A slurry pump has a casing and a 12 mm cover of soft polyurethane, both Ø250, and a stiff part must back the cover, take its bolts and join it to the column tube (76 mm outside, 70 inside) that carries it. On the cover's upper face, measured from the pump's axis, a Ø49.6 boss stands 10 mm high in the middle and must be centred, six M6 bolts lie on a 232 mm circle inside steel tubes of 10 mm outside and 7 mm bore that end at this face, and the slurry outlet lies 94 mm toward one bolt and 45 mm to the side, with a 24 × 2.5 O-ring round it and a Ø19 delivery pipe above. Allow for 1 bar inside a Ø216 seal, for abrasive water all round, and for 200 pumps a year.

Bolt heads would sink into soft polyurethane, so a stainless 304 disc, 4 mm thick and Ø250, covers the whole cover. Laser cutting gives all its holes in one setting, and 304 welds to both the column tube and the delivery pipe.

The 50 mm hole in the middle centres the cover by its boss, with 0.2 mm all round. A mandrel through it also lines the plate up with the column's other end for welding. The Ø19.2 hole takes the delivery pipe, and the flat face round it closes the O-ring's groove.

The six bolt holes are Ø6.6, smaller than the tubes' 7 mm bore, so each tube bears on steel over its full end. At 1 bar the cover pushes with 0.1 MPa × π × 108² = 3.7 kN, about 610 N for each bolt.

The model, in FreeCAD:

```python
"""Casing plate."""

import math
import FreeCAD as App
import Part
from FreeCAD import Vector


def sin(a):
    return math.sin(math.radians(a))


def cos(a):
    return math.cos(math.radians(a))


CASING_D = 250
CASING_BOLTS = 232
CASING_PLATE_T = 4
THROTTLE_D = 50
OUTLET_X = 94
OUTLET_Y = -45
HOSE_BORE = 19
CLEAR = {4: 4.5, 5: 5.5, 6: 6.6, 8: 9, 10: 11}


def ring(diameter, count, start=45):
    """Holes on a circle."""
    return [(diameter / 2 * cos(start + k * 360 / count), diameter / 2 * sin(start + k * 360 / count)) for k in range(count)]


CASING_SCREWS = ring(CASING_BOLTS, 6, 0)

plate = Part.makeCylinder(CASING_D / 2, CASING_PLATE_T)
holes = [
    Part.makeCylinder(THROTTLE_D / 2, CASING_PLATE_T),
    Part.makeCylinder(HOSE_BORE / 2 + 0.1, CASING_PLATE_T, Vector(OUTLET_X, OUTLET_Y, 0)),
]
for x, y in CASING_SCREWS:
    holes.append(Part.makeCylinder(CLEAR[6] / 2, CASING_PLATE_T, Vector(x, y, 0)))
plate = plate.cut(holes)

result = plate
Part.show(result)
```
